This part joins motor, reducer and housing at the shoulder of a welding robot. Heights count upward from the motor's face, z = 0; everything is centred on the shoulder axis.

- Motor, hanging below: 80 square, pilot 70 x 3, four M6 screws on 90.
- Housing: top face at z = 25, bore 130, sixteen M8 threads on 175.
- Reducer: flange seat at z = 50. Its 160 pilot reaches 18 below the seat and has an O-ring 6 below it. Its sixteen M8 screws on 175 run on down into the housing.
- Input gear: sleeve 32 across, running in a 32 x 47 x 7 lip seal that keeps the grease from the motor.

The joint passes 820 N m of peak torque and 870 N m of tilt. Grease must go in under the gears from the motor's side, beside the motor. Room: 205 across. Yearly need: 200.

One turned ring does three jobs: it centres the motor, centres the reducer and holds the grease. The sixteen screws clamp it between reducer and housing. Tilt adds at most 4×870/(16×0.175) ≈ 1.2 kN to a screw, so 6061 aluminium serves.

The reducer's side is turned first: the 160 pilot bore, 19 mm deep to leave 1 mm under the reducer, and the 47 mm seal seat. A cone of 2 mm at 20° leads the O-ring in. The part is then turned round in soft jaws for the 70 mm motor pilot and the spigot. That spigot is 129.8 mm in a 130 mm bore, as it only guides.

The flange is 196 mm across, which leaves 6 mm outside the screw holes and 3 mm inside, or 2.3 mm at the mouth of the O-ring's cone. Between spigot and pilot bore the floor is 6 mm thick. The grease nipple's M6 thread sits 54 mm from the axis, clear of the 80 mm motor, and a 5 mm passage leads up from it.

The part in FreeCAD (millimetres):

```python
"""J1 adapter."""

import math
import FreeCAD as App
import Part
from FreeCAD import Vector


def polar(r, angle, x=0, y=0):
    return (x + r * math.cos(math.radians(angle)), y + r * math.sin(math.radians(angle)))


def circle(d, count, first=0, x=0, y=0):
    return [polar(d / 2, first + 360 * k / count, x, y) for k in range(count)]


LEAD = 0.5  # lead-in chamfer
LOOSE_FIT = 0.2
PITCH = {3: 0.5, 4: 0.7, 5: 0.8, 6: 1, 8: 1.25, 10: 1.5, 12: 1.75, 14: 2}
TAP_DRILL = {3: 2.5, 4: 3.3, 5: 4.2, 6: 5, 8: 6.8, 10: 8.5, 12: 10.2}
CLEAR = {3: 3.4, 4: 4.5, 5: 5.5, 6: 6.6, 8: 9, 10: 11, 12: 13.5, 14: 15.5}
HOUSING_TOP = 560
TOP_BORE = 130
SERVO = {
    750: dict(frame=80, pilot=70, circle=90, screw=6, flange=8, shaft=19, out=35, key=6, end=6, length=140, rotor=54, sockets=(45, 125)),
    400: dict(frame=60, pilot=50, circle=70, screw=5, flange=7, shaft=14, out=30, key=5, end=5, length=110, rotor=40, sockets=(45, 97)),
    "400 braked": dict(frame=60, pilot=50, circle=70, screw=5, flange=7, shaft=14, out=30, key=5, end=5, length=135, rotor=32, sockets=(65, 122)),
    100: dict(frame=40, pilot=30, circle=46, screw=4, flange=5, shaft=8, out=25, key=3, end=3, length=78, rotor=20, sockets=(28, 66)),
}
MOTOR_PILOT_H = 3
J1_GEAR = dict(flange=190, flange_t=24, pilot=160, back=18, front=6, carrier=130, face=51, circle=175, screw=8,
               output=96, output_screw=14, sleeve=32, sleeve_end=42, pinion=18, pinion_end=85, seal=47, output_seal=150)
CASE_SCREWS = 16
INPUT_SEAL_W = 7
O_LEAD, O_LEAD_ANGLE = 2, 20  # the cone that leads a reducer's O-ring into its adapter
J1_INLET = polar(54, 90)
J1_MOTOR_Z, J1_SEAT_Z = 535, 585
J1_ADAPTER_D = 196
UP = Vector(0, 0, 1)
DOWN = Vector(0, 0, -1)


def level(points, z):
    return [Vector(x, y, z) for x, y in points]


def drilled(shape, points, way, d, depth):
    for p in points:
        shape = shape.cut(Part.makeCylinder(d / 2, depth, p, way))
    return shape


def tapped(shape, points, way, size, depth):
    """A blind thread, drilled three pitches deeper."""
    shape = drilled(shape, points, way, size, depth)
    return drilled(shape, points, way, TAP_DRILL[size], depth + 3 * PITCH[size])


def grease_ports(shape, points, way, depth):
    """A nipple's thread, and the passage behind it."""
    shape = drilled(shape, points, way, 6, 10)
    return drilled(shape, points, way, TAP_DRILL[6], depth)


def half_section(outside, inside=(), start=0, lead=LEAD):
    """Half the section of a turned piece. Steps are (diameter, height at which it ends); outer corners are chamfered."""
    def side(steps):
        begins = [start] + [end for _, end in steps]
        return [Vector(d / 2, 0, z) for (d, end), begin in zip(steps, begins) for z in (begin, end)]

    points = side(outside) + side(inside or [(0, outside[-1][1])])[::-1]
    outline = []
    for a, b, c in zip(points[-1:] + points, points, points[1:] + points[:1]):
        back, ahead = a - b, c - b
        size = min(lead, back.Length / 2.5, ahead.Length / 2.5)
        if lead and b.x > 0 and ahead.cross(back).y < 0:
            outline += [b + back * (size / back.Length), b + ahead * (size / ahead.Length)]
        else:
            outline.append(b)
    return Part.Face(Part.makePolygon(outline + outline[:1]))


def motor_screws(watts):
    return circle(SERVO[watts]["circle"], 4, 45)


def adapter_bore(gear, watts, height):
    """Motor pilot, way for the input gear, lip seal seat and reducer pilot, from the motor's face."""
    floor = height - gear["back"] - 1
    return [(SERVO[watts]["pilot"], MOTOR_PILOT_H + 1), (gear["sleeve"] + 6, floor - INPUT_SEAL_W - 1), (gear["seal"], floor), (gear["pilot"], height)]


def o_ring_lead_in(shape, gear, height):
    r = gear["pilot"] / 2
    return shape.cut(Part.makeCone(r + O_LEAD * math.tan(math.radians(O_LEAD_ANGLE)), r, O_LEAD, Vector(0, 0, height), DOWN))


height, spigot = J1_SEAT_Z - J1_MOTOR_Z, HOUSING_TOP - J1_MOTOR_Z
section = half_section([(TOP_BORE - LOOSE_FIT, spigot), (J1_ADAPTER_D, height)], adapter_bore(J1_GEAR, 750, height))
part = section.revolve(Vector(0, 0, 0), UP, 360)
part = o_ring_lead_in(part, J1_GEAR, height)
part = drilled(part, level(circle(J1_GEAR["circle"], CASE_SCREWS), spigot), UP, CLEAR[J1_GEAR["screw"]], height - spigot)
part = tapped(part, level(motor_screws(750), 0), UP, SERVO[750]["screw"], 15)
part = grease_ports(part, level([J1_INLET], 0), UP, height)

result = part
Part.show(result)
```
